Two ball bearings carry the spindle of a hand-driven screw at the top of an aluminium housing. This cover keeps them down. Datum: the upper face of the bearings, level with a ledge in the housing.

- Housing: a 52 mm bore, 10 mm deep, above the ledge; four M4 holes in the ledge on a 40 mm circle, 13 mm deep.
- Bearing outer ring: 32 mm outside. Of the bearings, the cover may touch only this ring, outside 27 mm.
- Lock nut on the spindle: 7 mm high, 25 mm across at most, turning.
- Spindle above the nut: 12 mm, turning.
- The top must be smooth, as a handwheel turns over it: its hub, 20 mm across, 4 mm above the housing, the wheel itself 17 mm above.
- Thrust: 4 kN upward when the screw is forced.
- Indoor air, up to 130 °C. 800 a year.

Thrust of 4 kN goes through this piece into four M4 screws, 1 kN each, or 114 MPa on their 8.8 mm² section. Screws 20 mm long pass through the 10 mm cover and hold over 10 mm in the aluminium.

The cover is a turned disc of 6061, the housing's metal, so both grow alike when hot. It fills the bore's depth and ends flush. At 51.85 mm it drops in with 0.15 mm of play.

From below, a 28 mm recess 8 mm deep clears the turning lock nut by 1 mm above and 1.5 mm around, and leaves a ring that bears on the ledge and, of the bearings, on the outer ring only. The 2 mm web above it has a 12.5 mm hole, close round the spindle to keep dust out.

The screw heads are countersunk at 90° and 9 mm wide, so nothing stands up under the wheel.

CAD program (build123d, mm):

```python
"""Bearing cover."""

from math import cos, radians, sin
from build123d import *

CAP_SEATS = {4: (4.5, 8, 4.4), 5: (5.5, 9.5, 5), 6: (6.6, 11, 6)}  # ISO 4762: hole, counterbore, its depth
HOUSING_BORE, WEB_T, ABUTMENT_D = 52, 2, 28
COVER_T = 10
COVER_CIRCLE = 40
COUNTERSINK_D = 9
SHAFT_D = 12


def polar(r, angle):
    return r * cos(radians(angle)), r * sin(radians(angle))


def circle_of(d, count, start=0):
    return [polar(d / 2, start + 360 * k / count) for k in range(count)]


COVER_SCREWS = circle_of(COVER_CIRCLE, 4, 45)


def half_section(*corners):
    """The section that is revolved about z, from corners (diameter, z) or (diameter, z, chamfer)."""
    with BuildSketch(Plane.XZ) as sketch:
        Polygon(*[(d / 2, z) for d, z, *_ in corners], align=None)
        for d, z, size in (c for c in corners if len(c) == 3):
            chamfer(sketch.vertices().sort_by_distance((d / 2, z))[0], size)
    return sketch.sketch


COVER_SECTION = half_section(
    (ABUTMENT_D, 0), (HOUSING_BORE - 0.15, 0, 0.5), (HOUSING_BORE - 0.15, COVER_T, 0.3),
    (SHAFT_D + 0.5, COVER_T), (SHAFT_D + 0.5, COVER_T - WEB_T), (ABUTMENT_D, COVER_T - WEB_T))

with BuildPart() as cover:
    revolve(COVER_SECTION, Axis.Z)
    with Locations((0, 0, COVER_T)), Locations(COVER_SCREWS):
        CounterSinkHole(CAP_SEATS[4][0] / 2, COUNTERSINK_D / 2, counter_sink_angle=90)

result = cover.part
```
